Twelve magnets of an underwater motor need a return path for their field and a firm outer support. Lengths from the end nearest the propeller.
- Magnets: outer radius 16.4, from 3 to 18, bonded inside; average field 0.68 T, half a pole 3.8 mm wide.
- End plate: spigot 32.68 across and 3 high, shoulder at 0.
- Propeller hub outside: bore 36.44 at 0, widening 0.6° a side; it slides over the ring and must not touch it.
- Fixed skirt: begins at 20.2.
- Resin is cast over the bore up to the upper rim.
- Turns at 3,000 rpm in sea water; 10,000 a year.

The field asks for plain magnetic steel, so corrosion has to be dealt with by coating. I choose S355, turned from tube, which wastes little and lets bore and outside be cut in one chucking.

With a wall of 1.5 mm the ring carries 0.68 x 3.8 / 1.5 = 1.7 T. At 1.0 mm it would need 2.6 T, which steel cannot carry. So the outside is 35.8 mm. Nickel plating all over and epoxy powder outside add about 0.14 mm a side, which still leaves 0.18 mm to the hub at its tightest point.

The bore of 32.8 mm fits magnets and spigot alike. The ring is 19 mm long: 3 for the glued lap, 15 for the magnets, and a 1 mm lip that holds the resin. All edges have 0.3 mm chamfers, since coating thins on sharp corners.

CAD program (build123d, mm):

```python
"""Flux ring."""

from build123d import *

MAGNET_LENGTH = 15
RING_D = 35.8
RING_BORE = 32.8
RING_LAP = 3
RING_LIP = 1
CHAMFER = 0.3
RING_LENGTH = RING_LAP + MAGNET_LENGTH + RING_LIP


def turned(*outline):
    """A body of revolution about z from its (radius, z) corners."""
    with BuildPart() as body:
        with BuildSketch(Plane.XZ):
            Polygon(*outline, align=None)
        revolve(axis=Axis.Z)
    return body.part


r, bore = RING_D / 2, RING_BORE / 2
with BuildPart() as ring:
    add(turned((bore + CHAMFER, 0), (r - CHAMFER, 0), (r, CHAMFER), (r, RING_LENGTH - CHAMFER), (r - CHAMFER, RING_LENGTH),
               (bore + CHAMFER, RING_LENGTH), (bore, RING_LENGTH - CHAMFER), (bore, CHAMFER)))

result = ring.part
```
